- Load floor and watertight lid of a small unmanned vehicle, and where two people grip it to lift its 40 kg; 100 a year.
- Datum: centre of the deck's underside; x to the tail, y across, z up.
- It rests on two side frames and is screwed to them with M5 at x 0, ±112, ±224, y ±165.
- The hull's rim, 504 x 312 outside and 13 wide, lies 4 below; foam 6 thick goes between.
- Load: 1,500 N, spread over a mat 461 x 156 in the middle.
- A removable camera mast needs an M6 thread at (-152, -183), an M12 socket at (-197, -112), and 4 mm dowels at (-217, -185) and (-152, -165).
- A stop button stands behind the tail from x 303. The tyres' inner faces are at y ±222.5.
- Rain, mud, -35 to +60 °C.

A plain plate stiff enough for 1,500 N would be heavy, so I mill 8 mm 6061-T6 from below to a skin of 1.8. Ribs 8 wide run from side to side every 60 mm, because that is the way the load spans.

One rib takes 1,500 x 60 / 461 = 195 N. Across 330 between screws that makes 12.3 N m, and the rib with its strip of skin sees 98 MPa. A 2 g bump doubles it, still below yield. The ribs lengthwise only tie the others, and are 3.5 wide.

The pockets over the hull stop inside the foam's inner edge and the others begin beyond its outer edge, so the gasket meets a flat, solid band. The screws are outside it and can't leak into the hull. Metal also stays solid round the mast's threads and dowels.

The ends reach out to x ±298, with hand slots of 140 x 27 beyond the hull's ends and a bar 17 wide to grip. That leaves 5 mm to the stop button. All outer edges are rounded, 3 above and 2 below, for hands and straps.

CAD program (CadQuery, mm):

```python
"""Deck. Here z = 0 is its top face, 8 above the brief's datum."""

import cadquery as cq

DECK_T = 8
HULL_X, HULL_Y = 252, 156  # half length, half width
BOTH = (-1, 1)
CLEAR = {3: 3.4, 4: 4.5, 5: 5.5, 6: 6.6, 8: 9, 14: 15}
SINK = {3: 7.2, 4: 9.2, 5: 11.4}
DECK_CORNERS = [(298, 65, 12), (265, 203, 10), (116, 214, 16), (96, 177, 16)]  # x, y, radius
DECK_ROUND, DECK_UNDER_ROUND = 3, 2
HANDLE_X, HANDLE_W, HANDLE_Y, HANDLE_CUT, HANDLE_R = 254, 27, 70, 13, 5.5
DECK_PITCH, DECK_ROW = 112, 165
DECK_SCREWS = [(k * DECK_PITCH, s * DECK_ROW) for s in BOTH for k in range(-2, 3)]
DECK_CELLS, DECK_CELL, DECK_RIB, DECK_SKIN, DECK_POCKET_R = (8, 3), (60, 96.5), (8, 3.5), 1.8, 6.5  # the thick ribs span from side to side
DECK_RAIL, DECK_SCREW_BOSS_R, HANDLE_ROOT = 4.5, 8, 14  # what stays solid along the edge, round a screw and beside a handle
MAST_X, MAST_Y = -197, -159
LEVER_AT = (45, -24)
MAST_DOWELS = [(-20, -26), (45, -6)]
DOWEL = (4, 12)
MAST_PLUG_AT = (0, 47)


def outline(points):
    """A closed outline; a corner is (x, y, radius)."""
    wire = cq.Wire.makePolygon([cq.Vector(x, y, 0) for x, y, _ in points], close=True)
    for x, y, r in points:
        at = cq.Vector(x, y, 0)
        corner = min(wire.Vertices(), key=lambda v: (v.Center() - at).Length)
        wire = wire.fillet2D(r, [corner])
    return cq.Workplane("XY").newObject([wire]).toPending()


def deck_outline():
    half = [*DECK_CORNERS, *[(-x, y, r) for x, y, r in reversed(DECK_CORNERS)]]
    return outline([*half, *[(-x, -y, r) for x, y, r in half]])


def handle_slots():
    outer = HANDLE_X + HANDLE_W
    half = [(HANDLE_X, HANDLE_Y), (outer - HANDLE_CUT, HANDLE_Y), (outer, HANDLE_Y - HANDLE_CUT)]
    slot = outline([(x, s * y, HANDLE_R) for s in BOTH for x, y in half[::-s]]).extrude(-DECK_T)
    return slot.mirror("YZ", union=True)


def on_deck(spot):
    return MAST_X + spot[0], MAST_Y + spot[1]


DECK_SOCKET = on_deck(MAST_PLUG_AT)
DECK_TAPS, DOWEL_HOLE = [(*on_deck(LEVER_AT), 6), (*DECK_SOCKET, 12)], DOWEL[0] + 0.1


def deck_pockets():
    # a grid of ribs under the deck; it stays solid on the gasket and under the mast
    r, mast_x = DECK_POCKET_R, DECK_CELL[0] * (1 - DECK_CELLS[0]) / 2
    depth = DECK_T - DECK_SKIN
    path = (  # where the middle of the cutter can go outside the gasket
        deck_outline()
        .offset2D(-DECK_RAIL - r)
        .extrude(-1)
        .cut(
            cq.Workplane("XY")
            .rect(2 * (HULL_X + r), 2 * (HULL_Y + r))
            .extrude(-1)
            .edges("|Z")
            .fillet(r + 2)
        )
        .cut(cq.Workplane("XY").rect(4 * HULL_X, 2 * (HANDLE_Y + HANDLE_ROOT + r)).extrude(-1))
        .cut(
            cq.Workplane("XY")
            .rarray(DECK_CELL[0], 1, DECK_CELLS[0] + 1, 1)
            .rect(DECK_RIB[0] + 2 * r, 4 * HULL_Y)
            .extrude(-1)
        )
        .cut(cq.Workplane("XY").pushPoints(DECK_SCREWS).circle(DECK_SCREW_BOSS_R + r).extrude(-1))
        .cut(
            cq.Workplane("XY")
            .moveTo(-HULL_X, -2 * HULL_Y)
            .rect(HULL_X - 2 * DECK_CELL[0] + r, HULL_Y, centered=False)
            .extrude(-1)
        )
    )
    edge_pockets = path.faces(">Z").wires().toPending().offset2D(r).extrude(depth, combine=False)
    return (
        cq.Workplane("XY")
        .rarray(*DECK_CELL, *DECK_CELLS)
        .rect(DECK_CELL[0] - DECK_RIB[0], DECK_CELL[1] - DECK_RIB[1])
        .extrude(depth)
        .cut(
            cq.Workplane("XY")
            .center(mast_x, DECK_SOCKET[1] + 12 - DECK_CELL[1] / 4)
            .rect(DECK_CELL[0], DECK_CELL[1] / 2)
            .extrude(depth)
        )
        .edges("|Z")
        .fillet(r)
        .union(edge_pockets)
    )


deck = (
    deck_outline()
    .extrude(-DECK_T)
    .cut(handle_slots())
    .faces(">Z")
    .edges()
    .fillet(DECK_ROUND)
    .faces("<Z")
    .edges()
    .fillet(DECK_UNDER_ROUND)
    .cut(deck_pockets().translate((0, 0, -DECK_T)))
    .pushPoints(DECK_SCREWS)
    .cskHole(CLEAR[5], SINK[5], 90)
)
for x, y, d in DECK_TAPS:
    deck = deck.pushPoints([(x, y)]).hole(d)
deck = deck.pushPoints([on_deck(spot) for spot in MAST_DOWELS]).hole(DOWEL_HOLE)

result = deck
```
